A parent opens this door in the belly of a small flying toy to take out the cell. Origin at mid-fuselage on the ground, y aft, mm.

The opening runs from y -26.3 to 29.3 across the whole belly, whose skin is 21 wide at z 25 and 28 wide at z 29. A round-ended bay, 6 wide, extends it aft round (0, 31.6). There an M2 brass insert faces down at z 29. The screw is M2 x 4 with a 3.5 head, 1.3 high, and a 1.4 waist, 1.2 long, under the head; it must stay with the door. Ahead of the opening the shell's floor is 0.8 thick, top at z 25.8, with two ribs standing 10.15 apart.

The cell weighs 15 g. Its foam pad, 14 x 28 about (0, -3.5), has to be held at z 27.5. Leads pass above the door's floor behind the cell. Hard landings at 1.5 m/s; 100,000 a year.

One screw is all a parent should have to turn, so the front edge must hold without one. A tongue 10 mm wide reaches 1.6 mm over the shell's floor, between the two ribs, and a bevel under its tip lets the door swing in.

The door is moulded polypropylene, 0.8 mm thick. It continues the belly's skin with a 0.2 mm gap at its ends. Three cross ribs rise to z 27.5 under the foam pad. They carry the cell and stiffen the floor, and the space behind them stays free for the leads.

At the rear the screw head sits in a well 3.8 mm across, on a web 0.8 mm thick. The web's hole is 1.55 mm. The M2 thread is driven through it once and cuts its way. After that the 1.4 mm waist turns freely, and the thread can't be pulled straight back out.

It could still be unscrewed, so the web lies low, at z 26.4 to 27.2, with a pocket 2.4 mm across above it. The head ends 0.1 mm inside the skin. With a web right under the insert and the 1.2 mm waist, the screw would have 0.4 mm of play, which is one turn, and would need 3.2 mm, or eight turns, to leave the insert. If the door didn't come down with it, the thread would wind back through the web and a screw that a child can swallow would come loose.

The low web alone isn't enough: the screw still needs 1.4 mm to leave the insert, and a 1.2 mm waist still gives 0.4 mm. So the screw's designer is asked for a waist of 2.6 mm on the same M2 x 4 screw, and the door is drawn for that one. The 1.4 mm of thread that remains, three and a half turns, then leaves the insert 0.4 mm before it meets the web. From there a driver's push holds the thread off the web. Only someone who pulls on the head while turning it back could still wind the screw out.

The pocket clears the 2 mm thread but is narrower than the 3 mm insert and the 3.5 mm head. Its wall, 1.5 mm thick, backs the web under the head and bears on the insert's face, so that the screw can't pull the insert down out of its boss. A pocket as wide as the well would leave both without support: at 0.1 N m the screw pulls with about 250 N, and the web's rim shears at about 190 N. At that pull the head and the insert can still dent the polypropylene, but they can't slip into the pocket.

The model, in CadQuery:

```python
"""Battery door."""

import math
import cadquery as cq

DRAFT = 1.0
FINE_DRAFT = 0.6  # the screw's boss and well; the cross ribs have none
WAIST_HOLE = 1.55
THREAD_ROOM = 2.4  # wider than the screw's thread, narrower than its head and its insert
WALL = 0.8
RIB = 0.75
SEAM = 44.5
TUB_HALF = 14.3
BELLY, BILGE, BELLY_HALF = 25, 29, 10.5
BAY_FRONT, BAY_REAR, BAY_ROOF = -25.5, 28.5, 37
WELL_BORE = 4.0
DOOR_SCREW, DOOR_SEAT, DOOR_LUG = (0, 31.6), BILGE - 2.6, 6  # the head's seat lies the waist's length below the insert
DOOR_TONGUE, DOOR_TONGUE_W = 1.8, 10
CRADLE_RIBS = (-16, -3.5, 9)
CELL_T = 7.5
CELL_LOW = BAY_ROOF - CELL_T
PAD_LOW = CELL_LOW - 2


def tan(degrees):
    return math.tan(math.radians(degrees))


def post(at, d, tip, root, draft=FINE_DRAFT):
    """A round boss or core pin, d across at the height tip, that grows by its draft toward the height root."""
    height = abs(root - tip)
    radii = d / 2, d / 2 + height * tan(draft)
    if tip > root:
        radii = radii[::-1]
    return cq.Workplane(obj=cq.Solid.makeCone(*radii, height, cq.Vector(*at, min(tip, root)), cq.Vector(0, 0, 1)))


def both_sides(half):
    """The corners of an outline from those of its +x half."""
    return [*half, *[(-x, y) for x, y in reversed(half)]]


def tub_half(z):
    return TUB_HALF - (SEAM - z) * tan(DRAFT)


def tub(inset=0.0):
    """The fuselage's belly along the bay, up to the bilge, inset from its skin."""
    bilge = math.degrees(math.atan2(BILGE - BELLY, tub_half(BILGE) - BELLY_HALF))
    belly_in, bilge_up = inset * tan(bilge / 2), inset * tan(45 - bilge / 2)
    rows = [(BELLY_HALF - belly_in, BELLY + inset), (tub_half(BILGE + bilge_up) - inset, BILGE + bilge_up)]
    return cq.Workplane("XZ").polyline(both_sides(rows)).close().extrude(40, both=True)


def door_room(less=0.0):
    """The part of the belly that is the battery door, with a lug behind the bay for its screw."""
    height = BILGE - BELLY + 1
    lug = DOOR_LUG - 2 * less
    bay = (
        cq.Workplane("XY", origin=(0, (BAY_FRONT + BAY_REAR) / 2, BELLY - 1))
        .rect(4 * TUB_HALF, BAY_REAR - BAY_FRONT + 2 * WALL - 2 * less)
        .extrude(height)
    )
    return bay.union(
        cq.Workplane("XY", origin=(0, BAY_REAR, BELLY - 1))
        .slot2D(2 * (DOOR_SCREW[1] - BAY_REAR) + lug, lug, 90)
        .extrude(height)
    )


def make_battery_door():
    front, floor = BAY_FRONT - WALL + 0.2, BELLY + WALL
    ribs = (
        cq.Workplane("XY", origin=(0, 0, BELLY))
        .pushPoints([(0, y) for y in CRADLE_RIBS])
        .rect(2 * TUB_HALF, RIB)
        .extrude(PAD_LOW - BELLY)
    )
    room = tub(WALL).cut(ribs).cut(post(DOOR_SCREW, WELL_BORE + 2 * WALL - 0.2, BILGE + 1, BELLY))
    # the tongue hooks over the shell's floor
    tongue = (
        cq.Workplane("YZ")
        .polyline([
            (front + 1, floor - 0.2), (front + 1, floor + 0.1 + WALL), (front - DOOR_TONGUE, floor + 0.1 + WALL), (front - DOOR_TONGUE, floor + 0.3),
            (front - DOOR_TONGUE + 0.5, floor + 0.1), (front, floor + 0.1), (front, floor - 0.2),
        ])
        .close()
        .extrude(DOOR_TONGUE_W / 2, both=True)
    )
    return (
        tub()
        .intersect(door_room(0.2))
        .cut(room)
        .union(tongue)
        .cut(post(DOOR_SCREW, WELL_BORE - 0.2, DOOR_SEAT, BELLY - 1))
        .cut(post(DOOR_SCREW, THREAD_ROOM, DOOR_SEAT + WALL, BILGE + 1))  # a pocket over the web, where the thread comes free of the insert; its wall backs the web and the insert
        .copyWorkplane(cq.Workplane("XY", origin=(0, 0, BILGE)))
        .pushPoints([DOOR_SCREW])
        .hole(WAIST_HOLE, 3)  # the screw's thread is driven through once; its waist then turns in the hole
    )


result = make_battery_door()
```
